We need the rear deck of a toy car. Datum: x forward of the rear axle, y from the middle, z above the floor.

- It rests on four bosses, tops at z 75.4, at x 34 and -27.5, y ±5, bored for 2.3 mm screws with 4.4 mm heads.
- The body below is flat at z 70.5, y ±28.6; a side ledge reaches y ±33 below z 63. A tower 16 mm wide rises through the deck, x -20.4 to 9.4.
- The tail, 24.2 mm wide, hinges at x -6, z 81 on a 2 mm pin entered from the left, the +y side. It folds forward, underside at z 78.8, but round the hinge it hangs to z 77.2. It swings up by 64°. Exhaust stubs on its sides reach y ±19.6, above z 86.4.
- The spoiler lies on z 81 over x -32 to -21, and beyond y ±13 forward to x 1, with 2.95 mm pegs at x -24, y ±15.
- Legs swing at y ±32 and beyond, from x 20 forward.

A child may lift the whole toy by it: 4 N. 200,000 a year.

The deck has to cover the body, let the tower through and take the folded tail. I mould it in ABS with a 1.5 mm wall. Its sides lean inward, so it draws straight up without slides. Beside the trough, from x 22 forward, solid shoulders would be up to 4.5 mm thick; they would sink and slow each shot. So they are hollowed from below to 1.5 mm walls, with a core that tapers to 1 mm at its top, where it ends at x 30. Ahead of that, shoulders with plain sides would soon be under 4 mm wide, too narrow for such a core; there their outer sides come in, and only a wall of about 1.5 mm stands above the trough's floor. The rails on top, from x 3 to 27, would sink too if they were up to 3.4 mm thick; they are 1.5 mm thick at the foot, with a 0.2 mm bevel.

A trough with its floor at z 78.2 and sides at about y ±12.7 leaves the tail 0.6 mm below and at least 0.6 mm on each side. An opening of about 31 x 25.4 mm clears the tower, and a 2.5 mm wide groove on the left lets the hinge pin in from the side. The tail's hinge end dips through that opening too. A width of 24.5 mm would clear the tower, but leave the hinge end only 0.3 mm on each side when folded and 0.14 mm when raised, so it might rub. So the opening is flush with the trough's sides, which gives the hinge end the same 0.6 mm.

The screws sit in 5 mm wells with 1.2 mm floors on the bosses. The front pair hides under the folded tail, the rear pair under the spoiler, whose pegs enter 3.0 mm holes.

The skirt hangs to z 58.6, outside the ledge, and ends at x 19.2, just short of the legs. Ahead of that the deck stays within y ±31.5, so the legs swing past.

CAD program (CadQuery, mm):

```python
"""Rear body."""

import math
import cadquery as cq

WALL = 1.5
DRAFT = 1.0
CLEAR = 2.5
WELL = 5.2
TAIL_PIVOT = (-6.0, 81.0)


def tan(degrees):
    return math.tan(math.radians(degrees))


def polar(at, radius, degrees):
    return (at[0] + radius * math.cos(math.radians(degrees)), at[1] + radius * math.sin(math.radians(degrees)))


def bearing(a, b):
    return math.degrees(math.atan2(b[1] - a[1], b[0] - a[0]))


def both(half):
    """A plan that is symmetric about the x axis, from its left half."""
    return [*half, *((p[0], -p[1], *p[2:]) for p in reversed(half) if p[1])]


def rect(x0, x1, y0, y1, r=0):
    return [(x0, y0, r), (x1, y0, r), (x1, y1, r), (x0, y1, r)]


def soft(points, r):
    """The same corners, rounded by r where they name no radius of their own."""
    return [p if len(p) > 2 else (*p, r) for p in points]


def shrunk(points, inset):
    """Corners (x, y, radius) of the polygon that lies inset inside the given one."""
    at = [cq.Vector(p[0], p[1]) for p in points]
    hand = math.copysign(1, sum(a.cross(b).z for a, b in zip(at, at[1:] + at[:1])))
    out = []
    for k, p in enumerate(at):
        u, v = (p - at[k - 1]).normalized(), (at[(k + 1) % len(at)] - p).normalized()
        q = p + cq.Vector(-u.y - v.y, u.x + v.x) * (hand * inset / (1 + u.dot(v)))
        r = points[k][2] if len(points[k]) > 2 else 0
        out.append((q.x, q.y, r and max(r - inset * math.copysign(1, hand * u.cross(v).z), 0.2)))
    return out


def outline(points, z=0.0, inset=0.0):
    """Wire of a polygon with rounded corners (x, y, radius), at height z."""
    corners = shrunk(points, inset)
    at, ends = [cq.Vector(x, y, z) for x, y, _ in corners], []
    for k, p in enumerate(at):
        back, on = at[k - 1] - p, at[(k + 1) % len(at)] - p
        reach = min(corners[k][2] / math.tan(back.getAngle(on) / 2), 0.48 * back.Length, 0.48 * on.Length)
        ends.append((p + back.normalized() * reach, p + on.normalized() * reach, back * -1))
    edges = []
    for k, (a, b, way) in enumerate(ends):
        if corners[k][2]:
            edges.append(cq.Edge.makeTangentArc(a, way, b))
        edges.append(cq.Edge.makeLine(b, ends[(k + 1) % len(at)][0]))
    return cq.Wire.assembleEdges(edges)


def stack(rings, wall=0.0):
    """Sections for a loft through rings (z, points); with a wall, those of the room inside, open at the first ring."""
    if not wall:
        return [outline(points, z) for z, points in rings]
    up = math.copysign(1, rings[-1][0] - rings[0][0])
    drops = [0.5, *[0.45 * wall] * (len(rings) - 2), wall]
    insets = [1.1 * wall, *[1.05 * wall] * (len(rings) - 2), 0.6 * wall if len(rings) > 2 else wall]
    return [outline(points, z - up * drop, inset) for (z, points), drop, inset in zip(rings, drops, insets)]


def lofted(sections):
    return cq.Solid.makeLoft(sections, True)


def pad(points, z0, z1, draft=DRAFT, edge=0.0):
    """A drafted prism that narrows from z0 to z1, where its edge may be bevelled."""
    lean, up = abs(z1 - z0) * tan(draft), math.copysign(1, z1 - z0)
    rings = [(z0, 0), (z1 - up * edge, lean), (z1, lean + edge)] if edge else [(z0, 0), (z1, lean)]
    return lofted([outline(points, z, inset) for z, inset in rings])


def peg(at, d, z0, z1):
    """A round boss, peg or hole, d across at z0 and narrowing to z1."""
    r = d / 2 - abs(z1 - z0) * tan(DRAFT)
    profile = cq.Workplane("XZ").polyline([(0, z0), (d / 2, z0), (r, z1), (0, z1)]).close()
    return profile.revolve(360, (0, 0, 0), (0, 1, 0)).translate((*at, 0))


def across(points, y0, y1):
    """A side profile (x, z), drawn out from y0 to y1."""
    return cq.Workplane("XZ", origin=(0, y0, 0)).polyline(points).close().extrude(y0 - y1)


def strip(a, b, width):
    """The plan of a narrow rib from a to b."""
    return [(*polar(at, width / 2, bearing(a, b) + turn), 0.4 * width) for at, turn in ((a, -90), (b, -90), (b, 90), (a, 90))]


def pair(*solids):
    """The solids and their mirror images on the other side."""
    return cq.Workplane().newObject([s for solid in solids for s in (solid, solid.mirror("XZ"))])


SKIRT_Z, DECK_Z, TROUGH_Z, TROUGH_SIDE = 58.6, 81.0, 78.2, 12.9
SKIRT = [
    (SKIRT_Z, both([(-42.2, 38, 1.5), (0, 38, 3), (4, 36.4, 3), (19.2, 35.6, 1)])),
    (69.4, both([(-39.2, 36.4, 1.5), (0.5, 36.2, 3), (4.5, 34.4, 3), (18.4, 33, 1)])),
    (72.2, both([(-38.4, 34, 1.5), (0.5, 33.8, 3), (4.5, 32.2, 3), (16.4, 30.4, 1)])),
]
DECK = [(SKIRT_Z, both([(-36, 31.4, 1), (26, 31.5, 3), (37.5, 31.1, 1)])), (71.6, both([(-35.6, 31, 1), (22, 31, 3), (36.4, 30.2, 1)])), (DECK_Z, both([(-34.6, 18, 1), (20, 18, 3), (31, 16, 1)]))]
SPINE = [  # above the trough's floor it is only a wall on each side
    (70.8, both([(10, 22), (35, 22, 2), (50, 15.4, 2)])),
    (TROUGH_Z - 0.2, both([(10.7, 13.5), (31.6, 14.3, 10), (46.6, 14.2, 2)])),
    (DECK_Z + 0.6, both([(11, 13.4), (30, 14.2, 10), (45, 14.1, 2)])),
]
PROW = [(70.8, both([(40, 5, 1), (60, 4.6, 2)])), (77.6, both([(41, 4.4, 1), (57.6, 3.8, 2)]))]
POD = [(70, soft([(-38.2, 14.6), (-38.2, 30.4), (-22, 30.6, 20), (-3, 29.4), (-3, 14.6)], 1.2)), (77.6, soft([(-37.6, 15.2), (-37.6, 29), (-24, 29, 20), (-15, 27.6), (-15, 15.2)], 1.2)), (80.6, soft([(-36.6, 16.0), (-36.6, 27), (-29, 27.2, 20), (-24, 26.2), (-24, 16.0)], 1.2))]
RAIL = rect(3, 27, TROUGH_SIDE + 0.1, TROUGH_SIDE + 0.1 + WALL, 0.5)  # carries on the trough's side
SKIRT_STEP = [(-5, 33.5), (-3.2, 36.3), (-6, 36.6), (-2.9, 37.1), (-6.4, 37.5), (-3.6, 38.2), (-3.6, 39.5), (2.5, 39.5), (2.5, 33.5)]
STEP_LEDGES = [((-6.6, 61.1), (-2.9, 63.7), 37.0), ((-6.2, 66.6), (-3.2, 68.5), 36.2)]  # the step's two edges that face up: from, to (x, z), and where they begin in y
SPINE_DIMPLES = [((36.0, 17.5), (39.8, 16.7)), ((42.2, 16.2), (45.4, 15.4))]
DECK_SCREWS = [(34.0, 5.0), (34.0, -5.0), (-27.5, 5.0), (-27.5, -5.0)]
DECK_SEAT = 75.4
SPOILER_PEGS = [(-24.0, 15.0), (-24.0, -15.0)]


def rear_body_form(wall=0.0):
    trough = pad(rect(-14 - wall, 60, -TROUGH_SIDE - wall, TROUGH_SIDE + wall), 90, TROUGH_Z - wall)
    upper = [lofted(stack(rings, wall)) for rings in (DECK, SPINE, PROW)]
    pods = pair(lofted(stack(POD, wall))).vals()
    return lofted(stack(SKIRT, wall)).fuse(*upper, *pods).cut(trough).clean()


ledges = [across([a, b, (b[0], b[1] + 3), (a[0], b[1] + 3)], y, 40).val() for a, b, y in STEP_LEDGES]
step = lofted([outline(points, z, -0.3) for z, points in SKIRT]).intersect(pad(SKIRT_STEP, SKIRT_Z, 75, 0)).cut(*ledges)
spine = lofted(stack(SPINE)).translate(cq.Vector(0, 0, -0.7))
dimples = [pad(strip(*ends, 1.8), DECK_Z + 1, 72).cut(spine) for ends in SPINE_DIMPLES]

part = (
    cq.Workplane(obj=rear_body_form())
    .union(pair(step))
    .cut(rear_body_form(WALL))
    .cut(pair(*dimples))
    .union(pair(pad(RAIL, DECK_Z - 0.5, 84.6, 4, edge=0.2)))
    .cut(across([(19.4, 50), (19.8, 64), (33.4, 70.9), (65, 70.9), (65, 50)], -45, 45))
)

for at in DECK_SCREWS:
    part = part.union(peg(at, WELL + 2.4, TROUGH_Z - 0.5 if at[0] > 0 else DECK_Z - 0.5, DECK_SEAT))
for at in DECK_SCREWS:
    part = part.cut(peg(at, WELL - 0.2, DECK_Z + 1, DECK_SEAT + 1.2))

part = (
    part
    .cut(cq.Workplane("XY", origin=(0, 0, DECK_SEAT)).pushPoints(DECK_SCREWS).circle(CLEAR / 2).extrude(2))
    .cut(cq.Workplane("XY", origin=(0, 0, DECK_Z - 3)).pushPoints(SPOILER_PEGS).circle(3.0 / 2).extrude(4))
    .cut(cq.Workplane(obj=pad(rect(-20.8, 11, -TROUGH_SIDE + 0.02, TROUGH_SIDE - 0.02, 1), 90, 74)))  # opening for the tower and the tail's hinge end, as wide as the trough
    .cut(cq.Workplane(obj=pad(rect(TAIL_PIVOT[0] - 1.3, TAIL_PIVOT[0] + 1.3, 10, 20), 83, 75)))  # way for the tail pin
)

result = part
```
